- A tray that carries a soft 60 x 40 tank into a coil rig and 120 mm out to the left (-x).
- Datum: under the tank's centre, on the running surface, tray in.
- The tank's inner floor is 8 above its base and must lie 13.5 above the running surface, within 1.
- Guide: a slot 46.6 wide and 3 deep, from x = -96 to a stop at x = 66.
- Lips 3 above the running surface reach in to y = ±19, between x = -70 and 70, with a gap in front for the probe.
- A fixed screw head, 5.6 across and 2.4 high, stands at (-90, 11) to limit the travel.
- An ultrasound probe presses the tank's front face, at y = -20, with 2 N. It must touch nothing else.
- A fence, cemented on the tray, holds the tank against that push at the back (3 mm wall) and at both ends. It is 72 long and 6 high, from y = -18 to 23.
- The user pulls the tray by its left end. Ten yearly.

Height comes first: 6 mm sheet puts the tank's floor at 14, half a millimetre over the target. Clear acrylic is cut by laser to 188 x 46, then one milling step cuts a rebate along each side.

The rebates leave tongues 2.7 thick and 5 wide, which run under the lips with 0.3 of play. They are milled from the underside as zero, so variation in the sheet doesn't reach them. The deck between them is 36 wide: it clears the lips by 1 mm and ends 2 mm behind the tank's front, out of the probe's way.

A slot 7 wide and 126.3 long takes the screw head and stops the tray after exactly 120. Then 42 mm is still in the guide, and the droop is 0.3 / 42, or 0.4°. The nose has 3 mm chamfers; the left end has a 16 mm finger hole.

CAD program (FreeCAD, mm):

```python
"""Riser."""

import FreeCAD as App
import Part
from FreeCAD import Vector

SHEET = 3
PLAY = 0.3                      # between cut plates
SCREW_D = 3
PAN_HEAD = {2.5: (5, 2.1), 2.9: (5.5, 2.4), 3: (5.6, 2.4)}
TANK = (60, 40, 13)
HEAD_HOLE_D = 7
RISER_T, RISER_END, RISER_NOSE, LEAD_IN = 6, -122, 66, 3
FENCE_WALL = 3
RISER_SETBACK = 2
RISER_HALF, DECK_HALF, TONGUE_T = TANK[1] / 2 + FENCE_WALL, TANK[1] / 2 - RISER_SETBACK, SHEET - PLAY
TRAY_OUT = 120
STOP_AT = (-90, 11)
GRIP_D, GRIP_AT = 16, -108


def upright_edges(shape, x):
    """The vertical edges of the blank at x."""
    return [e for e in shape.Edges
            if abs(e.CenterOfMass.x - x) < 0.001 and abs(e.CenterOfMass.z - RISER_T / 2) < 0.001]


def slot(start, length, width, height):
    """A slot along x with round ends; start is the middle of its low end."""
    r = width / 2
    x0, x1 = start.x + r, start.x + length - r
    y, z = start.y, start.z
    wire = Part.Wire([
        Part.LineSegment(Vector(x0, y - r, z), Vector(x1, y - r, z)).toShape(),
        Part.Arc(Vector(x1, y - r, z), Vector(x1 + r, y, z), Vector(x1, y + r, z)).toShape(),
        Part.LineSegment(Vector(x1, y + r, z), Vector(x0, y + r, z)).toShape(),
        Part.Arc(Vector(x0, y + r, z), Vector(x0 - r, y, z), Vector(x0, y - r, z)).toShape(),
    ])
    return Part.Face(wire).extrude(Vector(0, 0, height))


def riser_blank():
    """The tray as it is cut; the origin is under the tank's centre."""
    blank = Part.makeBox(RISER_NOSE - RISER_END, 2 * RISER_HALF, RISER_T, Vector(RISER_END, -RISER_HALF, 0))
    blank = blank.makeChamfer(LEAD_IN, upright_edges(blank, RISER_NOSE))
    blank = blank.makeFillet(GRIP_D / 2, upright_edges(blank, RISER_END))
    grip = Part.makeCylinder(GRIP_D / 2, RISER_T + 2, Vector(GRIP_AT, 0, -1))
    stop_slot = slot(Vector(STOP_AT[0] - HEAD_HOLE_D / 2, STOP_AT[1], -1),
                     HEAD_HOLE_D / 2 + TRAY_OUT + PAN_HEAD[SCREW_D][0] / 2, HEAD_HOLE_D, RISER_T + 2)
    return blank.cut(grip).cut(stop_slot)


riser = riser_blank()
for side in (1, -1):      # the rebates that leave the tongues
    width = 2 * (RISER_HALF - DECK_HALF)
    rebate = Part.makeBox(RISER_NOSE - RISER_END, width, RISER_T,
                          Vector(RISER_END, side * RISER_HALF - width / 2, TONGUE_T))
    riser = riser.cut(rebate)

result = riser.removeSplitter()
Part.show(result)
```
